The operator fills pockets between two tables of 1.5 mm sheet. Each table lies on a track rail and on three arms that stand out from the rail; I need that arm, one design for both sides. Take the rail's upright outer face and the table's underside as datums. An M6 screw comes through the rail 10 mm below the table and sticks out 12 mm. The rail's own underside is 25 mm below the table. The rear table ends 162 mm from the rail and the front one 198 mm, with a folded edge hanging down there. Forearms and trays rest on the front edge with 100 N, and one arm may have to take it all. The room is dry. With 150 machines that makes 900 a year.

At 900 a year the arm should be as plain as possible: a 6061 bar, 12 × 20 × 150 mm, milled square, tapped at one end, tumbled and anodised.

It stands on edge because it works as a cantilever. With 100 N at the front table's edge the root sees 100 × 198 / 800 = 25 MPa. Laid flat, the same bar would see 41 MPa. The 20 mm height also puts the screw at mid-height when the top touches the table.

The length follows the smaller table: 150 mm ends 12 mm inside the rear edge, so one part serves both sides.

A single M6 thread in the end holds it to the rail. The load tips the arm about its lower edge, 10 mm below the screw, which then pulls with 100 × 198 / 10 = 1,980 N. Aluminium threads need length for that, so the thread is 15 mm deep and takes all 12 mm of the screw.

The model, in CadQuery:

```python
"""Table bearer."""

import math
import cadquery as cq

PIPE = 9.73
PITCH = {3: 0.5, 4: 0.7, 5: 0.8, 6: 1, 8: 1.25, 12: 1.75, PIPE: 0.907}
TAP_DRILL = {3: 2.5, 4: 3.3, 5: 4.2, 6: 5, 8: 6.8, 12: 10.2, PIPE: 8.8}
DRILL_POINT = 118
RUN_OUT = 3  # pitches of core hole under a blind thread
BEARER_W = 12
BEARER_H = 20
BEARER_L = 150


def drill_point(d):
    return d / 2 / math.tan(math.radians(DRILL_POINT / 2))


def tapped(m, point, depth):
    """Blind threads, with the core hole running on under them."""
    core = TAP_DRILL[m]
    core_depth = depth + RUN_OUT * PITCH[m]
    return (
        cq.Workplane("XY", origin=point)
        .polyline([
            (0, 0),
            (m / 2, 0),
            (m / 2, depth),
            (core / 2, depth),
            (core / 2, core_depth),
            (0, core_depth + drill_point(core)),
        ])
        .close()
        .revolve(360, (0, 0), (0, 1))
    )


bearer = (
    cq.Workplane("XY", origin=(0, 0, -BEARER_H))
    .box(BEARER_W, BEARER_L, BEARER_H, centered=(True, False, False))
    .cut(tapped(6, (0, 0, -BEARER_H / 2), 15))
)

result = bearer
```
